This cover closes a toy's gearbox; 100,000 a year. Zero is the crankshaft's axis in the joint face. Places are x/z in mm, heights h point outward.

- Crankshaft: 2.5 across, 14 N on its bearing. A crank hub, 4.8 across, reaches in to h 4.8. The toy's body grips the box in a 7.3 bore that ends at h 7.8.
- Gear pins: 1.0 across, at 8.92/1.17 and 17.85/2.35, ending at h 3.6. The first pin's gear ends at h -0.2. The second's, 14.8 across, ends at h 1.9.
- Motor: axis at 26.54/0.02, front face at h -0.7, two holes 1.25 across and 1.2 deep, 4.5 above and below the axis. Its pinion, 4.7 across, ends at h 2.2.
- Case: a round hole of 1.56 at -2.5/9.2 and a slot 1.56 wide at 22.8/10.5, both 4.4 deep. 1.7 mm screws at -7/-7 and 27/8.2.

Bearing, pin seats and dowels must all line up, so one ABS moulding carries them. It is a 1 mm plate with raised roofs over the second gear and the pinion.

The crankshaft runs in a 2.56 mm bore, 2.5 mm long, of which the lead-in takes 0.4 mm: 14/(2.5 x 2.1) = 2.7 MPa, fine with grease. Beyond it the bore opens to 5.2 mm for the crank's hub. The tube round it, 7.2 mm across, sits in the body.

Two dowels, 1.5 mm across, set the cover. At 4.2 mm they are longer than the gear pins stand up, so they enter before these do and guide the cover onto them. The pins' ends go into short slots with 0.06 mm of play across and 0.25 mm along the gear row. The slots hold the pins against most of the teeth's load and let the mouldings vary in length.

The joint face stops the first gear, and a small boss stops the second, each at 0.2 mm. Two pegs enter the motor's holes and keep it from turning.

The part in CadQuery (millimetres):

```python
"""Gear cover. The right half: it shuts the tub, holds the motor and the pins' ends, and has the right bearing.

Here y points outward, and the joint face lies at y = 6.9, so h is y - 6.9.
"""

import math
import cadquery as cq

DRAFT = 0.8
SNUG = 0.08  # play of a part in its seat, on each side
GAP = 0.2  # end play of what turns
LEAD_IN = 0.3
GATE_ROOM = 0.6  # for the vestige of a gate, where something moves past it
MODULE = 0.4
PINION_TEETH = 9
WHEEL_TEETH = 36
BEARING_PLAY = 0.06  # the contact ratio is 1.34, and 1.19 with the play of both gears taken up
CENTRES = MODULE * (PINION_TEETH + WHEEL_TEETH) / 2
TRAIN_WAYS = (7.5, 7.5, -15.0)  # from each shaft to the next, crankshaft first
PINION_LENGTH, WHEEL_THICK, GEAR_STEP = 2.4, 1.6, 2.1
CASE_FLOOR, CASE_SPLIT, CASE_ROOF, CASE_WALL, CHAMBER_D, PINION_ROOM = 2.5, 6.9, 9.4, 1.0, 15.5, 5.4
CASE_COVE = CASE_WALL / 2  # radius of the inside corners
GEAR_Y = CASE_FLOOR + GAP
GEAR_PIN_D, GEAR_PIN_LENGTH, GEAR_PIN_Y, GEAR_BOSS_D = 1.0, 10.0, 0.5, 3.0
SLOT_PLAY = 0.25  # the first dowel sets the cover; the second and the gear pins stand in slots, which bear the teeth's load across and take up shrinkage along
SHAFT_D = 2.5
BEARING_Y, BEARING_LENGTH, TUBE_D, TUBE_BORE, TUBE_END = 11.5, 2.5, 7.3, 5.2, 14.6
MOTOR_D = 12.0
MOTOR_FLATS = 10.0
MOTOR_Y = 6.2
MOTOR_HOLES, MOTOR_HOLE_D, MOTOR_HOLE_DEPTH = 4.5, 1.25, 1.2  # the N20's two M1.6 holes, 9 apart, take the cover's pegs
CASE_SCREWS = [(-7.0, -7.0), (27.0, 8.2)]
CASE_SCREW_D = 1.7
EAR_D = 3.6
CASE_DOWELS, DOWEL_D, DOWEL_LENGTH = [(-2.5, 9.2), (22.8, 10.5)], 1.5, 4.2  # they enter before the gear pins do


def polar(length, angle):
    return length * math.cos(math.radians(angle)), length * math.sin(math.radians(angle))


AXES = [(0.0, 0.0)]  # crankshaft, two gear pins, motor
for way in TRAIN_WAYS:
    dx, dz = polar(CENTRES, way)
    AXES.append((AXES[-1][0] + dx, AXES[-1][1] + dz))
MOTOR_AXIS = AXES[3]


def cone_y(place, y0, y1, d, draft=0.0):
    """A round bar along y, d across at its start, that narrows by the draft toward its end."""
    x, z = place
    start, way, length = cq.Vector(x, y0, z), cq.Vector(0, y1 - y0, 0), abs(y1 - y0)
    if not draft:
        return cq.Solid.makeCylinder(d / 2, length, start, way)
    return cq.Solid.makeCone(d / 2, d / 2 - length * math.tan(math.radians(draft)), length, start, way)


def motor_prism(y0, y1, grow):
    """The motor's flat-sided can, grown all round, from y0 toward y1."""
    plane = cq.Workplane("XZ", origin=(MOTOR_AXIS[0], y0, MOTOR_AXIS[1]))
    flats = plane.rect(MOTOR_FLATS + 2 * grow, 2 * MOTOR_D).extrude(y0 - y1)
    return (
        plane.circle(MOTOR_D / 2 + grow)
        .extrude(y0 - y1)
        .intersect(flats)
        .edges("|Y")
        .fillet(2 * CASE_COVE + grow)
    )


def mouth_y(place, y, way, d, size=LEAD_IN):
    """The lead-in of a bore along y."""
    return cone_y(place, y, y + way * size, d + 2 * size, 45)


def slot_y(place, y0, y1, d, way):
    """A short slot with a lead-in at y0, for a pin of diameter d; its length lies along the heading way."""
    x, z = place
    along, across = polar(1, way)
    mouth = cq.Plane(origin=(x, y0, z), xDir=(along, 0, across), normal=(0, 1, 0))
    length, width = d + SLOT_PLAY, d + BEARING_PLAY
    lead_in = (
        cq.Workplane(mouth)
        .slot2D(length + 2 * LEAD_IN, width + 2 * LEAD_IN)
        .extrude(LEAD_IN + SNUG, taper=45)
    )
    return cq.Workplane(mouth).slot2D(length, width).extrude(y1 - y0).union(lead_in)


face, roof, pin_end = CASE_SPLIT + CASE_WALL, CASE_ROOF + CASE_WALL + 0.1, GEAR_PIN_Y + GEAR_PIN_LENGTH + GAP
thrust, bearing = GEAR_Y + GEAR_STEP + PINION_LENGTH + WHEEL_THICK + GAP, SHAFT_D + BEARING_PLAY

cover = motor_prism(CASE_SPLIT, face, SNUG + CASE_WALL + GAP)
for axis in AXES[:3]:
    cover = cover.union(cone_y(axis, CASE_SPLIT, face, CHAMBER_D + 2 * CASE_WALL + 0.1))
for place in CASE_SCREWS:
    cover = cover.union(cone_y(place, CASE_SPLIT, face, EAR_D + 0.2))
for place in CASE_DOWELS:
    cover = cover.union(cone_y(place, CASE_SPLIT, face, EAR_D))
cover = (
    cover.union(cone_y(AXES[2], face, roof, CHAMBER_D + 2 * CASE_WALL - 0.2, 1))
    .union(cone_y(MOTOR_AXIS, face, roof + GATE_ROOM, PINION_ROOM + 2 * CASE_WALL, 1))
    .union(cone_y(AXES[0], TUBE_END, face, TUBE_D - SNUG, -DRAFT))
)
for axis in AXES[1:3]:
    cover = cover.union(cone_y(axis, face, pin_end + CASE_WALL, GEAR_BOSS_D, 1))

# Dowels for the case, and pegs for the motor
for place in CASE_DOWELS:
    cover = cover.union(cone_y(place, CASE_SPLIT, CASE_SPLIT - DOWEL_LENGTH, DOWEL_D, 0.5))
cover = cover.faces("<Y").edges().chamfer(LEAD_IN)
nose, d = MOTOR_Y - MOTOR_HOLE_DEPTH / 2, MOTOR_HOLE_D - BEARING_PLAY
for s in (-1, 1):
    place = (MOTOR_AXIS[0], MOTOR_AXIS[1] + s * MOTOR_HOLES)
    cover = (
        cover.union(cone_y(place, CASE_SPLIT, MOTOR_Y, 2))
        .union(cone_y(place, MOTOR_Y, nose, d))
        .union(cone_y(place, nose, MOTOR_Y - MOTOR_HOLE_DEPTH + GAP, d, 35))
    )

cover = (
    cover.cut(cone_y(AXES[2], CASE_SPLIT, CASE_ROOF, CHAMBER_D - 0.1, 1))
    .cut(cone_y(MOTOR_AXIS, CASE_SPLIT, CASE_ROOF + GATE_ROOM, PINION_ROOM, 1))
    .union(cone_y(AXES[2], CASE_ROOF, thrust, GEAR_BOSS_D))
    .cut(cone_y(AXES[0], BEARING_Y, TUBE_END, TUBE_BORE, -DRAFT))
    .cut(cone_y(AXES[0], CASE_SPLIT, TUBE_END, bearing))
    .cut(cone_y(AXES[0], BEARING_Y - BEARING_LENGTH, CASE_SPLIT, TUBE_BORE, -DRAFT))
    .cut(mouth_y(AXES[0], BEARING_Y - BEARING_LENGTH, 1, bearing, 0.4))
)
for axis, start in zip(AXES[1:3], (CASE_SPLIT, thrust)):
    cover = cover.cut(slot_y(axis, start, pin_end, GEAR_PIN_D, TRAIN_WAYS[1]))
for place in CASE_SCREWS:
    cover = cover.cut(cone_y(place, CASE_SPLIT, face, CASE_SCREW_D + GAP))

result = cover
```
